A camera head turns on two 6903 bearings on a 17 mm shaft. A shaft nut clamps both inner rings together with about 3 kN. Something has to stand between those rings and pass the clamping force on, so that the balls don't carry it.

The inner rings' facing sides are 23 mm apart, the same as the shoulders that hold the outer rings. Each inner ring is about 21.2 mm across its face. The housing's bore round the gap is 26 mm and stands still while the shaft turns. The space is greased and sealed, but condensation can't be ruled out. One per robot, 100 a year.

The force runs straight along the shaft, so the part is a plain sleeve, turned from stainless 303, which stands the damp without a coating that would upset its length.

The length is 23 mm, equal to the distance between the outer rings' shoulders. A shorter sleeve would let the nut squeeze the bearings against each other. The general tolerance of ±0.2 mm (ISO 2768-m) would allow that, so each sleeve is faced to the distance measured in its own housing, 0 to 0.02 mm over and never under.

The outside is 21 mm, so the ends touch only the inner rings and the sleeve clears the housing by 2.5 mm all round. The bore is 17.2 mm and slides over the shaft by hand. Outer edges are broken by 0.3 mm, which leaves end faces from 17.2 to 20.4 mm. At 3 kN they carry 3,000 / 94 = 32 MPa.

The part in CadQuery (millimetres):

```python
"""Pan spacer. Between the inner rings, so that the nut clamps them without loading the balls."""

import cadquery as cq

HEAD_BEARING = (17, 30, 7)
HEAD_SEAL = (20, 30, 5)
PAN_CUP = (36, 40, 60, 5, 50, 44)  # pilot, barrel, flange, its height, screw circle, length


def sleeve(bore, outside, length):
    return (
        cq.Workplane("XY")
        .circle(outside / 2)
        .extrude(length)
        .edges("%CIRCLE")
        .chamfer(0.3)
        .faces(">Z")
        .workplane()
        .hole(bore)
    )


length, width = PAN_CUP[5], HEAD_BEARING[2]
PAN_BEARING_Z = (2, length - HEAD_SEAL[2] - width)

result = sleeve(HEAD_BEARING[0] + 0.2, 21, PAN_BEARING_Z[1] - PAN_BEARING_Z[0] - HEAD_BEARING[2])
```
